Behind the stainless front of a vending machine's payment column, a steel locking bar slides 17 mm up and down. Four of these parts keep it in line.

- Datum: the inner face of the front's backing sheet, and the side face of a stainless tube that stands at right angles to it. The part may be fixed to both.
- Bar: 3.42 mm thick, 3 mm from the tube; 18 mm deep, starting 0.26 mm from the backing.
- Hooks, much deeper than the bar and in one piece with it, point to the rear just above each guide. Lowered, the 0.9 kg bar must rest on the guides by its hooks.
- Forced opening pushes the bar away from the backing, with up to 1,000 N on one guide.
- Room: 20 mm from the tube, 42 mm from the backing.
- 4,000 a year.

The bar cannot be threaded through a closed hole, because its hooks are too deep. So the guide is a small plate with a slot open toward the backing: it slips over the bar from behind, and the backing closes the slot once the plate is welded on.

The slot is 3.92 mm wide, 0.25 mm clear on each side of the bar, and leaves the same 0.25 mm behind it. Beyond the slot, 8.4 mm of solid plate remains. It holds the bar against forced opening, and the hooks come to rest on its top face. The full 1,000 N bears on 3.42 x 2.28 mm, or 128 MPa, which stainless steel 304 withstands.

The plate is 13 x 27 mm and 2.28 mm thick. One long edge lies along the tube for a weld, and stainless joins tube and backing without a change of metal. Laser cutting and tumbling leave no burr for the bar to catch on.

The part in FreeCAD (millimetres):

```python
"""Bar guide. The tube's side face lies at x = 596 and the backing's inner face at y = 3.04; y points to the rear, and the top face is at z = 0."""

import FreeCAD as App
import Part
from FreeCAD import Vector

SKIN = 1.52
THICK = 2.28
HEAVY = 3.42
FASCIA_X = (596, 737)
BAR_X = 599
BAR_Y = (3.3, 21.3)
INSIDE = 2 * SKIN  # behind fascia and backing


def block(x, y, z):
    """A box between two values on each axis."""
    return Part.makeBox(
        abs(x[1] - x[0]),
        abs(y[1] - y[0]),
        abs(z[1] - z[0]),
        Vector(min(x), min(y), min(z)),
    )


guide = block((FASCIA_X[0], BAR_X + 10), (INSIDE, 30), (-THICK, 0)).cut(
    block((BAR_X - 0.25, BAR_X + HEAVY + 0.25), (0, BAR_Y[1] + 0.25), (-THICK, 0))
)

result = guide
Part.show(result)
```
